A lathe's tool turret stands on a cross slide, and its axis must lie level with the spindle. A piece between the two makes up the height. Sizes are in mm: x downhill from the turret's axis, z forward from the middle pair of screws.
- Slide: flat top 130 below the turret's axis, to be held within 0.02; six M12 threads at x ±98, z -56, 0 and 56
- Turret: flat sole, nominally 80 below its axis, x ±110, z -76 to 77; its screws pass through to the slide
- Toothed ring on the turret's front: from z 77 forward, hanging to 102 below the axis
- Two 8 mm dowels join all three pieces, at x -98, z -28 and x 98, z 28
- Load: a 4 kN cut, square toward the slide, at x 225, z 197
- Flood coolant and chips
- 300 a year

Turret and slide each bring their own height error, and 0.02 mm is too tight to hold across both castings. This block absorbs the errors: it is nominally 50 mm high, and both faces are ground to suit the machine it goes into. Grinding a loose block is far easier than correcting a turret.

It is a plain solid of 220 x 152 x 50 mm, so I mill it from continuous-cast iron bar and save a pattern. Left solid, it weighs about 12 kg and adds little spring under the cut.

The outline follows the turret's sole, since the cut tips the turret over the downhill edge with 4,000 N x (0.225 - 0.110) m = 460 N m. The three uphill screws, 208 mm from that edge, hold this with 2.2 kN between them; tipping forward adds to that. The screws pass through 13.5 mm holes, which leave room to align the turret; the two reamed dowel holes then fix its place. At the front the block ends 1 mm short of the sole, to clear the toothed ring.

The model, in OpenSCAD:

```openscad
// Riser. Ground to bring the turret to centre height.
// x and y run from the turret's axis, y square away from the slide; the middle pair of screws stands at z = 90.

$fn = 96;

CLEAR = 13.5;  // M12
DOWEL = 8;
CENTRE_HEIGHT = 130;
TURRET_HEIGHT = 80;
COVER_THICK = 14;
BODY_FRONT = 167;
FOOT_HALF = 110;
TURRET_BOLT_X = 98;
RISER_CORNER = 5;
TURRET_BOLTS = [for (side = [-1, 1], z = [34, 90, 146]) [side * TURRET_BOLT_X, z]];
TURRET_DOWELS = [[-TURRET_BOLT_X, 62], [TURRET_BOLT_X, 118]];
RISER_Z = [COVER_THICK, BODY_FRONT - 1];
eps = 0.1;

// A block between the limits x, y and z, with the edges along y rounded.
module block(x, y, z, radius) {
    translate([0, y[1], 0])
        rotate([90, 0, 0])
            linear_extrude(y[1] - y[0])
                offset(r = radius)
                    offset(delta = -radius)
                        translate([x[0], z[0]])
                            square([x[1] - x[0], z[1] - z[0]]);
}

// Holes along y through the riser, at each [x, z] of places.
module bores(places, d) {
    for (p = places)
        translate([p[0], -CENTRE_HEIGHT - eps, p[1]])
            rotate([-90, 0, 0])
                cylinder(d = d, h = CENTRE_HEIGHT - TURRET_HEIGHT + 2 * eps);
}

difference() {
    block([-FOOT_HALF, FOOT_HALF], [-CENTRE_HEIGHT, -TURRET_HEIGHT], RISER_Z, RISER_CORNER);
    bores(TURRET_BOLTS, CLEAR);
    bores(TURRET_DOWELS, DOWEL);
}
```
